- Job: close the back of a toy robot and carry its cell, loudspeaker and main board. 100,000 a year.
- Datum: x across from the middle, y up from the floor, z rearward; z 0 is just inside the robot's rear wall.
- Body halves: together they leave an opening 49.3 wide, y 84.65 to 148.85. Wall inside at z 0.5; ribs in front at z -1.6, beyond x ±23.5, at y 105 to 106.1 and 135 to 136.1.
- Cell: 28 x 25 x 8, with a three-wire plug beside it that reaches a socket on the board at (13.7, 103.2).
- Door: 45 wide, up to y 117.4, with ears to y 126; two tabs 10 wide at x ±14, under y 85; 2.3 screws at (±18.5, 122), thread from z -7.5 to -12.5, in tubes 7.2 across that end at z -1.9.
- Loudspeaker: 28 across, 5 deep, 24 open.
- Board: rear face at z -16, holes at (±22.8, 93) and (±20, 142).
- Handled by children, indoors.

The body halves can hold this panel by themselves, so it gets a 1.5 flange that lies between their wall and their ribs, and no screws. It is an ABS moulding, pulled along z.

The cell's bay is 39 wide, 26.4 high and 11.6 deep. That is 11 longer than the cell, which leaves the plug room beside it. Two short ribs stop the cell from sliding onto the plug, and a window of 8.6 x 14 in the bay's floor lets the plug through to the board.

Above the bay, the loudspeaker is glued into a low ring in front of a shallow dome with 19 holes of 2.8.

Four bosses reach forward to z -16 for the board. The two door bosses are bored 2.6 down to z -7.5 and only then 1.8, so the screws bite just where their thread begins. Two slots in the lower flange take the door's tabs.

CAD program (build123d, mm):

```python
"""Back panel. . It carries cell, speaker and main board."""

from math import cos, radians, sin, tan
from build123d import *

WALL = 1.5
DRAFT, RIB_DRAFT = 1, 0.6
RIB = 1.1  # at its tip
PILOT = 1.8
CLEAR = 2.6
BOSS_D = 4.6
TUBE_D = 7.2
WELL_FLOOR = 1.4
PANEL_HALF = 24.5
PANEL_Y = (85, 148.5)
PANEL_FLANGE = 1.5
PANEL_RIM = 1.8
BAY_HALF, BAY_Y, BAY_DEEP = 19.5, (90, 116.4), 11.6
CELL_L = 28
CELL_X = -5
DOOR_HALF = 22.5
DOOR_SCREW = (18.5, 122)
DOOR_SEAT = -0.5
DOOR_RIB_H = 2.8
DOOR_TAB, DOOR_TAB_X, DOOR_TAB_W = 1.7, 14, 10
CAPTIVE_L = 12
CAPTIVE_THREAD = 5
SPEAKER_Y = 133.3
SPEAKER_D = 28
SPEAKER_OPEN = 24
MAIN_Z = -16
MAIN_SCREWS = ((22.8, 93), (-22.8, 93), (20, 142), (-20, 142))
CELL_SOCKET = (-13.7, 103.2)
SHEET = 1.3


def polar(r, angle, about=(0, 0)):
    return about[0] + r * cos(radians(angle)), about[1] + r * sin(radians(angle))


def both(x, *rest):
    return [(x, *rest), (-x, *rest)]


def disc(r, at=(0, 0)):
    with BuildSketch() as sketch:
        with Locations(at):
            Circle(r)
    return sketch.face()


def block(x0, x1, y0, y1, r=0):
    with BuildSketch() as sketch:
        with Locations(((x0 + x1) / 2, (y0 + y1) / 2)):
            Rectangle(abs(x1 - x0), abs(y1 - y0))
        if r:
            fillet(sketch.vertices(), r)
    return sketch.face()


def outline(points, r=0):
    with BuildSketch() as sketch:
        with BuildLine():
            Polyline(*points, close=True)
        make_face()
        if r:
            fillet(sketch.vertices(), r)
    return sketch.face()


def drafted(face, z0, z1, edge=0, draft=DRAFT):
    """The face at z0, raised or sunk to z1. It narrows by the draft on the way, and its far edge may be rounded."""
    face = face if face.normal_at().Z > 0 else -face
    solid = Solid.extrude_taper(face, (0, 0, abs(z1 - z0)), draft) if draft else Solid.extrude(face, (0, 0, abs(z1 - z0)))
    if edge > 0.2:
        solid = solid.fillet(edge, max(solid.faces(), key=lambda f: abs(f.center().Z)).edges())
    return Pos(0, 0, z0) * (solid if (z1 > z0) == (solid.center().Z > 0) else solid.mirror(Plane.XY))


def post(at, d, root, tip, draft=RIB_DRAFT):
    """A boss, pin or cored hole along z, of diameter d at its tip."""
    plane = Plane((*at, root), z_dir=(0, 0, 1 if tip > root else -1))
    if not draft:
        return Solid.make_cylinder(d / 2, abs(tip - root), plane)
    return Solid.make_cone(d / 2 + abs(tip - root) * tan(radians(draft)), d / 2, abs(tip - root), plane)


def rib(x0, x1, y0, y1, root, tip, draft=RIB_DRAFT):
    """A rib or cored slot along z, with these sizes at its tip."""
    grow = abs(tip - root) * tan(radians(draft))
    return drafted(block(min(x0, x1) - grow, max(x0, x1) + grow, min(y0, y1) - grow, max(y0, y1) + grow), root, tip, draft=draft)


def turned(points, at=(0, 0)):
    """A half section of (radius, z), revolved about z."""
    with BuildPart() as body:
        with BuildSketch(Plane.XZ):
            add(outline(points))
        revolve(axis=Axis.Z)
    return Pos(*at) * body.solid()


def bore(at, d, z0, z1):
    return post(at, d, z0, z1, draft=0)


def pilot(at, mouth, floor, d=PILOT):
    """The cored hole of a screw boss, with its lead-in."""
    step, end = 0.3 if floor > mouth else -0.3, d / 2 - abs(floor - mouth) * tan(radians(RIB_DRAFT))
    return turned([(0, mouth - step), (d / 2 + 0.3, mouth - step), (d / 2 + 0.3, mouth), (d / 2, mouth + step), (end, floor), (0, floor)], at)


def bay(inset=0):
    """The cell's bay, or with an inset its wall."""
    return drafted(block(-BAY_HALF - inset, BAY_HALF + inset, BAY_Y[0] - inset, BAY_Y[1] + inset, 1 + inset), 0, -BAY_DEEP - inset)


def speaker_dome(inset=0):
    return drafted(disc(SPEAKER_OPEN / 2 + WALL - inset, (0, SPEAKER_Y)), -WALL, PANEL_RIM - inset, draft=3)


DOOR_SCREWS = both(*DOOR_SCREW)
DOOR_FLOOR = DOOR_SEAT - WELL_FLOOR
DOOR_THREAD = DOOR_SEAT - CAPTIVE_L + CAPTIVE_THREAD  # where the screws' thread begins
DOOR_BOSS_END = DOOR_SEAT - CAPTIVE_L - 0.6


def door_pockets():
    return [post(at, TUBE_D + 0.4, 0.2, DOOR_FLOOR) + post(at, CLEAR, 0, DOOR_THREAD) for at in DOOR_SCREWS]


(low, high), cell_end = PANEL_Y, CELL_X + CELL_L / 2 + 0.4
grille = [(0, SPEAKER_Y)] + [polar(r, 360 * k / n, (0, SPEAKER_Y)) for r, n in ((4.5, 6), (9, 12)) for k in range(n)]
with BuildPart() as panel:
    add(drafted(block(-PANEL_HALF - PANEL_FLANGE, PANEL_HALF + PANEL_FLANGE, low - PANEL_FLANGE, high + PANEL_FLANGE, 1), 0, -WALL))
    add(drafted(block(-PANEL_HALF, PANEL_HALF, low, high), 0, PANEL_RIM) - drafted(block(-DOOR_HALF - 0.3, DOOR_HALF + 0.3, low - 1, high - WALL), PANEL_RIM, 0))
    add([bay(SHEET), speaker_dome()])
    add(post((0, SPEAKER_Y), SPEAKER_D + 2.6, -WALL, -WALL - 1.5) - bore((0, SPEAKER_Y), SPEAKER_D + 0.2, -WALL, -WALL - 2))
    add([post(at, BOSS_D, -1, MAIN_Z) for at in MAIN_SCREWS])
    add([post(at, d, -1, end) for at in DOOR_SCREWS for d, end in ((BOSS_D + 0.2, DOOR_BOSS_END), (TUBE_D + 2.6, DOOR_FLOOR - SHEET))])
    add([bay(), speaker_dome(WALL), *door_pockets()], mode=Mode.SUBTRACT)
    add([rib(cell_end, cell_end + RIB, y - 0.5 * s, y + 3 * s, -BAY_DEEP - 0.5, -DOOR_RIB_H - 0.5) for y, s in zip(BAY_Y, (1, -1))])  # the cell's stops
    add([pilot(at, MAIN_Z, -WALL) for at in MAIN_SCREWS] + [pilot(at, DOOR_THREAD, DOOR_BOSS_END) for at in DOOR_SCREWS], mode=Mode.SUBTRACT)
    add([bore(at, 2.8, 0, PANEL_RIM) for at in grille], mode=Mode.SUBTRACT)
    add(Pos(-CELL_SOCKET[0], CELL_SOCKET[1]) * drafted(block(-4.3, 4.3, -7, 7, 1), -BAY_DEEP + 1, -BAY_DEEP - 2, draft=0), mode=Mode.SUBTRACT)  # for the cell's plug
    add([drafted(block(x - DOOR_TAB_W / 2 - 0.3, x + DOOR_TAB_W / 2 + 0.3, low - 3, low + DOOR_TAB + 1.7), 0, -WALL, draft=0) for x in (DOOR_TAB_X, -DOOR_TAB_X)], mode=Mode.SUBTRACT)  # for the door's tabs

result = panel.part
```
